This is the middle stage of a three-part telescopic drive shaft. Heights count from its lower end.

- Inside it runs a 12 mm spline shaft whose guide head is 14.7 mm across.
- Its top 12 mm sit in a housing bored 18.2 mm; the top is at 439.
- Outside it is an outer tube, bore 19 mm, with a guide cap bored 18.12 mm and 26 long at its mouth. With the tube home, the cap's middle is at 414.
- Two keys in the cap, 3 wide and 20 long, opposite each other, must turn the tube with 8 N m peak.
- It slides out 290 mm and must not come out.
- Two sprung pins in the cap, square to the keys, have 45° noses and reach 0.5 mm into the tube. They must lock it at home and 145 mm out.
- The tail must not rattle in the outer tube.
- 200 a year, dry and dusty.

The guide head and the cap leave a tube of 18 x 15 mm, and drawn 6061-T6 comes that way. It is sawn to 439 mm and hard anodised, because cap, keys and pins slide on it.

With a wall of 1.5 mm every cut must stay shallow. The two key tracks are 0.7 mm deep, which leaves 0.8. At the tracks' flanks the round of the tube leaves only 0.57 of height. The keys clear the floor by 0.05 and have chamfers of 0.2, so they bear on 0.32 x 17 mm each. 8 N m then presses with 85 MPa, about a third of the alloy's yield strength. The tracks run from 114 to 425. Their closed lower ends meet the keys after 290 mm and keep the tube in.

Two pairs of conical notches, at 414 and 269, take the pins. They are 0.7 mm deep and blind, so the bore stays smooth for the head.

Near the tail two turned grooves hold O-rings of 16 x 1.5. They are squeezed by 20 % in the outer tube and steady it.

CAD program (CadQuery, mm):

```python
"""Middle tube. The closed ends of its tracks keep it in the outer tube."""

import cadquery as cq

LEAD_IN = 0.5
YOKE_LENGTH = 28
COLLAR_FLOOR = 3
MIDDLE_D, MIDDLE_BORE, MIDDLE_STROKE, MIDDLE_CLEAR = 18, 15, 290, 1
RING_GROOVE_D = 16.6
RING_GROOVE = 2
RING_ZS = (42, 50)
GUIDE_LENGTH = 26
TUBE_LAP = 12
GUIDE_KEY_LENGTH, TRACK_DEPTH, TRACK_PLAY = 20, 0.7, 0.06  # the guide cap's two keys run in tracks of the middle tube, whose hard coat leaves 0.02 of this play
MIDDLE_WORKING = 145  # from the middle tube's transport notches to its working notches
NOTCH_D, NOTCH_DEPTH = 4.4, 0.7  # blind, with flanks of 45 deg
NUT_LENGTH = 35
NUT_KEY = 3
NUT_FLOOR = 3
END_BUFFER = 5
SHAFT_SHORTEST = 542  # joint to joint
NUT_STACK = END_BUFFER + NUT_LENGTH + NUT_FLOOR
FLOOR_TO_FLOOR = SHAFT_SHORTEST - 2 * YOKE_LENGTH - COLLAR_FLOOR - NUT_STACK  # from the collar's to the nut housing's
MIDDLE_LENGTH, OUTER_LENGTH = FLOOR_TO_FLOOR - MIDDLE_CLEAR, FLOOR_TO_FLOOR - TUBE_LAP - GUIDE_LENGTH


def ring(outer, inner, low, high):
    return cq.Workplane("XY", origin=(0, 0, low)).circle(outer / 2).circle(inner / 2).extrude(high - low)


def key_seats(radius, z):
    """The floors of two keys that lie along Z, at +X and -X."""
    return [cq.Plane(origin=(side * radius, 0, z), xDir=(0, 0, 1), normal=(side, 0, 0)) for side in (1, -1)]


TRACK_R, TRACK_LENGTH = MIDDLE_D / 2 - TRACK_DEPTH, MIDDLE_STROKE + GUIDE_KEY_LENGTH + 1
TRACK_Z = MIDDLE_LENGTH - TUBE_LAP - GUIDE_LENGTH / 2 - (MIDDLE_STROKE - 1) / 2
DETENT_ANGLES, DETENT_Z = (90, 270), GUIDE_LENGTH / 2
NOTCH_ZS = [OUTER_LENGTH + DETENT_Z - MIDDLE_CLEAR - out for out in (0, MIDDLE_WORKING)]

r = MIDDLE_D / 2
tube = (
    cq.Workplane("XY")
    .circle(r)
    .extrude(MIDDLE_LENGTH)
    .faces("<Z")
    .chamfer(LEAD_IN)
    .faces(">Z")
    .workplane()
    .hole(MIDDLE_BORE)
)
for z in RING_ZS:
    tube = tube.cut(ring(MIDDLE_D + 1, RING_GROOVE_D, z - RING_GROOVE / 2, z + RING_GROOVE / 2))
for seat in key_seats(TRACK_R, TRACK_Z):
    tube = tube.cut(cq.Workplane(seat).slot2D(TRACK_LENGTH, NUT_KEY + TRACK_PLAY).extrude(2 * TRACK_DEPTH))
for z in NOTCH_ZS:
    notch = cq.Workplane(
        obj=cq.Solid.makeCone(
            NOTCH_D / 2 - NOTCH_DEPTH,
            NOTCH_D / 2,
            NOTCH_DEPTH,
            pnt=cq.Vector(r - NOTCH_DEPTH, 0, z),
            dir=cq.Vector(1, 0, 0),
        )
    )
    for angle in DETENT_ANGLES:
        tube = tube.cut(notch.rotate((0, 0, 0), (0, 0, 1), angle))

result = tube
```
